- The bottom cap of an aircraft's pesticide tank. The tank's outlet cock hangs from it.
- Tank neck, pointing down: M28 x 2, 16 mm long from the tank. A flange 1.5 mm thick at its root must not be touched, and the thread starts 4.5 mm from the tank.
- Seal on the neck's mouth: flat rubber ring, 28 mm outside, 19 mm inside, 2 mm thick and 1.6 mm when squeezed.
- Cock, below on the same axis: G1/4 male stud, 8 mm long, above a hexagon 22 mm across flats that seats on the cap.
- Cock and strainer weigh about 50 g and shake in flight. Liquid head: 0.02 bar.
- Opened and closed by wet, gloved hands to rinse the empty tank.
- 240 a year.

Hands, not a wrench, must turn this cap, and two threads have to share one axis. I turn it from acetal rod, which cuts clean threads, shrugs off water and doesn't bind on a plastic neck. At 240 a year a mould with an unscrewing core isn't worth having.

It is 39 mm across, with 12 flutes 1 mm deep for grip. That leaves 4.5 mm of wall outside the neck's thread, and 4.2 mm at the recess below it. The bore is 14 mm deep and has a 28.6 mm recess at its floor, which centres the seal and gives the threading tool room to run out. Ten millimetres of thread follow, of which about 9 engage. With the seal squeezed, the rim stops 2 mm short of the neck's flange, so the seal always closes first.

The floor is 10 mm thick and tapped G1/4 right through, enough for the whole 8 mm stud. Its outer edge is chamfered by 5 mm, and the flat that remains, 29 mm across, seats the cock's hexagon.

CAD program (FreeCAD, mm):

```python
"""Sump cap."""

import math

import FreeCAD as App
import Part
from FreeCAD import Vector

SUMP_NECK_D = 28
CAP_FLUTE_D = 6
CAP_FLUTE_DEPTH = 1
SUMP_CAP_D, SUMP_CAP_BORE_L, SUMP_CAP_FLOOR, SUMP_CAP_THREAD = 39, 14, 10, 10
SUMP_FLUTES, SUMP_FLUTE_L = 12, 19  # it is opened by hand to rinse the empty tank
G14_D = 13.157
UP = Vector(0, 0, 1)


def polar(r, angle):
    return (r * math.cos(math.radians(angle)), r * math.sin(math.radians(angle)))


def ring_of(r, count, first=0):
    return [polar(r, first + 360 * i / count) for i in range(count)]


def turned(profile):
    """The solid of a (radius, height) profile about z."""
    points = [Vector(r, 0, z) for r, z in profile]
    section = Part.Face(Part.makePolygon(points + points[:1]))
    return section.revolve(Vector(0, 0, 0), UP, 360)


def rod(d, at, way, length):
    """A cylinder from a point along a direction: the room of a hole, or a boss."""
    return Part.makeCylinder(d / 2, length, at, way)


SUMP_RELIEF_D = SUMP_NECK_D + 0.6
SUMP_FLUTE_R = (SUMP_CAP_D + CAP_FLUTE_D) / 2 - CAP_FLUTE_DEPTH

r, relief = SUMP_CAP_D / 2, SUMP_CAP_BORE_L - SUMP_CAP_THREAD
blank = turned([(G14_D / 2, -SUMP_CAP_FLOOR), (r - 5, -SUMP_CAP_FLOOR), (r, 5 - SUMP_CAP_FLOOR), (r, SUMP_CAP_BORE_L), (SUMP_NECK_D / 2, SUMP_CAP_BORE_L),
                (SUMP_NECK_D / 2, relief), (SUMP_RELIEF_D / 2, relief), (SUMP_RELIEF_D / 2, 0), (G14_D / 2, 0)])
part = blank.cut([rod(CAP_FLUTE_D, Vector(x, y, -SUMP_CAP_FLOOR), UP, SUMP_FLUTE_L) for x, y in ring_of(SUMP_FLUTE_R, SUMP_FLUTES)])

result = part.removeSplitter()
Part.show(result)
```
